On the rear cover of a warehouse robot, staff need a start button, a reset button and a main switch. Design the small panel that carries all three.

The cover is 3 mm plastic with an opening of 122 x 50 mm, its ends fully rounded. Taking the opening's centre as datum, there are M3 threaded inserts 32 mm to either side, across the short way. The devices fit standard 22 mm mounting holes. The buttons' heads are 25 mm across and the switch's is 36 mm. Their nuts measure 30 mm over the corners and have to go down through the opening.

Someone may lean on a button with 100 N. The panel is in view and gets touched with dusty gloves. Plan for 500 a year.

This is a flat plate, so it is laser-cut, from 2 mm 5052 aluminium, then tumbled to take off the sharp edges and powder-coated.

It has the shape of the opening, 140 x 80 mm with round ends. It overlaps the cover by 9 mm at the ends and 15 mm along the sides, where the two M3 screws go in.

The three holes are 22.3 mm, at -42, -8 and +34 mm along the panel. That leaves 9 mm between the two button heads and 11.5 mm between the reset button and the wider switch, enough for a gloved finger. All three nuts stay inside the opening.

Pressed with 100 N in the middle, the plate bends across the 50 mm opening. Between and beside the holes about 55 mm of metal remain, so the stress is 1,250 N·mm / 37 mm³ = 34 MPa, well within this alloy.

The part in CadQuery (millimetres):

```python
"""Switch panel."""

import cadquery as cq

CLEAR = {3: 3.4, 4: 4.5, 5: 5.5, 6: 6.6, 8: 9, 10: 11, 12: 13.5, 14: 15.5}  # ISO 273 medium
PANEL_BUTTONS = (-42, -8, 34)
PANEL_SCREWS = [(0, -32), (0, 32)]

panel = (
    cq.Workplane("XY")
    .slot2D(140, 80)
    .extrude(2)
    .faces(">Z")
    .workplane(origin=(0, 0, 2))
    .pushPoints([(x, 0) for x in PANEL_BUTTONS])
    .hole(22.3)  # IEC 60947-5-1 mounting holes
    .faces(">Z")
    .workplane(origin=(0, 0, 2))
    .pushPoints(PANEL_SCREWS)
    .hole(CLEAR[3])
)

result = panel
```
